The drum of a concrete mixer stands on a spindle, and this part carries the spindle and swings the drum between two posts.

- Datum: the tilt axis, and the drum's axis crossing it.
- Trunnions of 41.5 mm pass through both ends on the tilt axis. Their collars begin 396 mm out; the posts' faces are at 405 mm and their centres, where the trunnions are borne, at 425 mm.
- The spindle's foot is 277 mm below the tilt axis, in a 65 mm round seat that is cut to fit this part. An M10 bolt clamps it from below.
- Brackets for a gear guard stand on one end's top edge and inner face.
- The drum turns inside: 321 mm radius, with a lower corner of 61.5 mm radius centred 259.5 mm out and 131 mm down. A rim of 360 mm radius lies above the tilt axis. The loaded drum sags up to 10 mm.
- Load: 2,400 N at the crossing of the axes, in any tilt.
- Outdoors; 2,000 a year.

The load bends the part upright and also twists it when the drum lies on its side, so I use round tube, 38 × 4 mm in S355. At the seat's edge it bends with 1,200 × 392 / 3,294 = 143 MPa; with twist the equivalent is about 170 MPa.

The tube runs 300 mm below the tilt axis, which leaves 4 mm under the spindle's foot. Four bends of 140 mm radius, 75° below and 15° above, lead it round the drum's corner with about 30 mm to spare.

The ends are pressed flat to 8 mm thick and 57 mm wide. That gives the trunnions a flat wall to be welded in, through 42 mm holes, and fits between the rim at 360 mm and the collars at 396 mm. 

A 16.25 mm hole through the middle takes a welded sleeve against crushing. Sleeve and seat must also make good the metal lost there, which needs a load test.

CAD program (FreeCAD, mm):

```python
"""Yoke."""

import FreeCAD as App
import Part
from FreeCAD import Vector
from math import pi, radians, sin, tan


def tand(a): return tan(radians(a))


YOKE_SLEEVE = 16
YOKE_SLEEVE_HOLE = YOKE_SLEEVE + 0.25
YOKE_D, YOKE_WALL, YOKE_DROP, YOKE_R, YOKE_LEAN = 38, 4, 300, 140, 15
FLAT_X, FLAT_TOP, FLAT_L = 396, 30, 85  # the outer faces of the pressed ends
FLAT_W, FLAT_RUN = pi * (YOKE_D - YOKE_WALL) / 2 + YOKE_WALL, 1.2 * YOKE_D
PIVOT_D = 42


def yoke_path():
    """The corners of one half of the tube's centre line, from the middle to where it starts to flatten."""
    x, end = FLAT_X - YOKE_D / 2, FLAT_TOP - FLAT_L - FLAT_RUN
    knee = end - YOKE_R * tand(YOKE_LEAN / 2)
    return [(0, -YOKE_DROP), (x - (YOKE_DROP + knee) * tand(YOKE_LEAN), -YOKE_DROP), (x, knee), (x, end + 0.01)]


x, end = yoke_path()[-1]
flat = Vector(FLAT_X - YOKE_WALL, 0, FLAT_TOP - FLAT_L)


def slot(length, width):
    """A round-ended slot along Y, centred where the pressed end starts."""
    r = width / 2
    h = length / 2 - r
    wire = Part.Wire([
        Part.LineSegment(Vector(-h, r, 0), Vector(h, r, 0)).toShape(),
        Part.Arc(Vector(h, r, 0), Vector(h + r, 0, 0), Vector(h, -r, 0)).toShape(),
        Part.LineSegment(Vector(h, -r, 0), Vector(-h, -r, 0)).toShape(),
        Part.Arc(Vector(-h, -r, 0), Vector(-h - r, 0, 0), Vector(-h, r, 0)).toShape(),
    ])
    wire.Placement = App.Placement(flat, App.Rotation(Vector(0, 0, 1), 90))
    return wire


def flattening(inset):
    """The run from the round tube to the pressed end, inset from its outside."""
    circle = Part.Wire([Part.makeCircle(YOKE_D / 2 - inset, Vector(x, 0, end))])
    return Part.makeLoft([circle, slot(FLAT_W - 2 * inset, 2 * (YOKE_WALL - inset) or 0.2)], True, True)


def rounded(corners, r):
    """An open wire through the corners, each rounded to radius r."""
    edges, start = [], corners[0]
    for before, corner, after in zip(corners, corners[1:], corners[2:]):
        u, v = (before - corner).normalize(), (after - corner).normalize()
        half = u.getAngle(v) / 2
        a, b = corner + u * (r / tan(half)), corner + v * (r / tan(half))
        middle = corner + (u + v).normalize() * (r / sin(half) - r)
        edges += [Part.LineSegment(start, a).toShape(), Part.Arc(a, middle, b).toShape()]
        start = b
    edges.append(Part.LineSegment(start, corners[-1]).toShape())
    return Part.Wire(edges)


path = rounded([Vector(px, 0, pz) for px, pz in yoke_path()], YOKE_R)


def bent_rod(inset):
    """A solid round bar along the path, inset from the tube's outside."""
    profile = Part.Wire([Part.makeCircle(YOKE_D / 2 - inset)])
    profile.Placement = App.Placement(Vector(0, 0, -YOKE_DROP), App.Rotation(Vector(1, 1, 1), 120))
    return path.makePipeShell([profile], True, False)


def both_halves(half):
    """The half joined to its mirror image."""
    return half.fuse(half.mirror(Vector(0, 0, 0), Vector(1, 0, 0))).removeSplitter()


pressed_end = Part.Face(slot(FLAT_W, 2 * YOKE_WALL)).extrude(Vector(0, 0, FLAT_L))
pivot_hole = Part.makeCylinder(PIVOT_D / 2, 2 * (FLAT_X + 1), Vector(-FLAT_X - 1, 0, 0), Vector(1, 0, 0))
sleeve_hole = Part.makeCylinder(YOKE_SLEEVE_HOLE / 2, YOKE_DROP + YOKE_D, Vector(0, 0, -YOKE_DROP - YOKE_D))

outside = both_halves(bent_rod(0).fuse(flattening(0)).fuse(pressed_end))
bore = both_halves(bent_rod(YOKE_WALL).fuse(flattening(YOKE_WALL)))

result = outside.cut(bore.fuse(sleeve_hole)).cut(pivot_hole)
Part.show(result)
```
